We need the running surface of a drive wheel for an indoor carrier robot. The finished wheel is 150 mm in diameter.

It goes on an aluminium hub 134 mm in diameter and 30 mm wide. Round the hub's middle runs a knurled rib, 138 mm in diameter and 10 mm wide. The carrier's arch lies at a radius of 82 mm, so nothing may stand out beyond 78.

The wheel presses on the floor with 331 N at rest and 380 N at most. Drive and brake torque peaks at 20 N m. The robot often turns on the spot, which scrubs the wheels. Floors are smooth, dry and painted: we count on a friction of 0.6 and want no black marks. Two hundred are needed each year, and there is money for one simple tool.

Grip, wear and clean floors point to polyurethane, here a TPU of 92 Shore A. It is injected round the primed hub, so there is no separate tyre to stretch on or glue.

The ring is 8 mm thick, and 6 mm over the hub's rib. The rib leaves a groove 10 mm wide and 2 mm deep inside the tread, which stops it from creeping sideways. The bond has strength to spare: 20 N m at a radius of 67 mm is 299 N. This passes into the hub mostly above the patch that touches the floor, not evenly all round. Taken over only 15 x 15 mm of hub surface, it is 1.3 MPa, and a sound bond of polyurethane to primed aluminium holds several times that.

The running face is crowned by 1 mm, from 150 mm in the middle to 148 at the edges. The middle carries first, which eases the scrubbing when the robot turns on the spot. Edges rounded by 2 mm do not catch on floor joints.

The largest diameter lies at mid-width, so a two-part mould opens without slides.

The part in CadQuery (millimetres):

```python
"""Tread. Polyurethane of 92 Shore A, moulded onto the primed hub."""

import cadquery as cq

WHEEL_D = 150
WHEEL_W = 30
TREAD_T = 8
TREAD_CROWN = 1
HUB_D = WHEEL_D - 2 * TREAD_T
RIB_D, RIB_W = HUB_D + 4, 10  # a knurled rib locks the tread

edge = WHEEL_D / 2 - TREAD_CROWN
section = (
    cq.Sketch()
    .segment((edge, WHEEL_W / 2), (HUB_D / 2, WHEEL_W / 2))
    .segment((HUB_D / 2, -WHEEL_W / 2))
    .segment((edge, -WHEEL_W / 2))
    .arc((edge, -WHEEL_W / 2), (WHEEL_D / 2, 0), (edge, WHEEL_W / 2))
    .assemble()
    .vertices(">X")
    .fillet(2)
    .reset()
    .rect(RIB_D, RIB_W, mode="s")
)

tread = cq.Workplane("XZ").placeSketch(section).revolve(360, (0, 0, 0), (0, 1, 0))

result = tread
```
